Behind the sealing face of a liquid valve sit steel springs that must stay dry. Design the ring seal between them.

It turns with a stainless journal of 15.95 mm and slides in an anodised aluminium bore of 21 mm. Datum is the end of a plain bearing ring, 16 mm inside and 20.92 mm outside, on the spring side. The back of the rotor seal lies 2.7 mm from it. That rotor seal must seat on the shaft alone, so your part may never fill the gap.

A canted coil ring is available: 1.7 mm section, 18.5 mm mean diameter. Leaks arrive without pressure from the rotor side and drain away. They may be water, alcohols or acetonitrile, pH 2 to 9, up to 80 °C. The shaft swings 60°, some 25,000 times a year. Make 1,000 a year.

With no pressure to help, the lips must be sprung against both walls. PTFE suits the liquids and slides dry, but it creeps, so the coil keeps pressing as the lips relax.

The section is a cup, 2.4 mm long in a gap of 2.7 mm. The 0.3 mm left over keeps the shaft's load off the PTFE. The cup opens toward the bearing ring, which covers its mouth and keeps the coil in.

The lips flare by 0.15 mm on each side. Free, they measure 21.2 mm outside and 15.7 mm inside, so they touch bore and journal before the coil acts. The cup is 1.5 mm wide and 1.8 mm deep; the 1.7 mm coil is squeezed by 0.2 mm. A heel of 0.6 mm joins the lips.

It is turned from rod, the cup included.

The model, in CadQuery:

```python
"""Isolation seal. A cup with two flared lips, open toward the bearing ring; the coil ring spreads them."""

import cadquery as cq

STEP_L = 4.8
COLLAR_L = STEP_L / 2
HEEL_D = 20.9
HEEL_BORE = 16
LIP_FLARE = 0.15
CUP_R = 9.25
CUP_W = 1.5
CUP_DEPTH = 1.8

seal = (
    cq.Workplane("XZ")
    .polyline([
        (HEEL_BORE / 2 - LIP_FLARE, 0),
        (HEEL_D / 2 + LIP_FLARE, 0),
        (HEEL_D / 2, COLLAR_L),
        (HEEL_BORE / 2, COLLAR_L),
    ])
    .close()
    .revolve(360, (0, 0, 0), (0, 1, 0))
)

cup = (
    cq.Workplane("XY")
    .circle(CUP_R + CUP_W / 2)
    .circle(CUP_R - CUP_W / 2)
    .extrude(CUP_DEPTH)
)

result = seal.cut(cup)
```
